Fitters plug in an AGV's wiring through an opening in the side of its shell. Please design the cover that closes it.

From the centre of the opening: it is 124 mm wide and 168 high, in 2 mm sheet. Four captive M4 nuts sit behind the sheet at ±50 across and ±95 up and down. The flat part of the side ends 73 mm away towards the vehicle's end, where the corner begins. Towards the middle, a screw head stands 79 mm away. A rub strip runs 111 mm below, and the deck's edge is 117 mm above.

The cover carries no load beyond a knock from a passing trolley, and comes off only for service. Indoor, dry; 200 a year.

A flat plate over the opening is enough here. A flush one would need ledges welded behind the shell, for no gain in use. It is laser-cut from 2 mm DC01, as thick as the sheet it lies on, and powder-coated.

The size is 136 x 208 mm. Sideways it overlaps the opening by 6 mm and ends 5 mm before the corner begins to curve, so it lies flat all round. Up and down it overlaps by 20 mm, because the nuts sit there; that leaves 9 mm from each screw's centre to the edge. It clears the rub strip by 7 mm.

Four 4.5 mm holes give the M4 screws some play. The corners are rounded to 8 mm, as the plate stands proud and people brush past it.

The model, in FreeCAD:

```python
"""Service cover."""

import FreeCAD as App
import Part
from FreeCAD import Vector

SKIN_T = 2
BAY_COVER = (136, 208)
BAY_PITCH = (100, 190)
CLEAR = {3: 3.4, 4: 4.5, 5: 5.5, 6: 6.6, 8: 9}  # ISO 273 medium


def grid(x, y):
    return [(i * x / 2, j * y / 2) for i in (-1, 1) for j in (-1, 1)]


width, length = BAY_COVER
plate = Part.makeBox(width, length, SKIN_T, Vector(-width / 2, -length / 2, 0))
corners = [e for e in plate.Edges if e.BoundBox.ZLength > SKIN_T / 2]
plate = plate.makeFillet(8, corners)

holes = [
    Part.makeCylinder(CLEAR[4] / 2, SKIN_T + 2, Vector(x, y, -1))
    for x, y in grid(*BAY_PITCH)
]

result = plate.cut(holes)
Part.show(result)
```
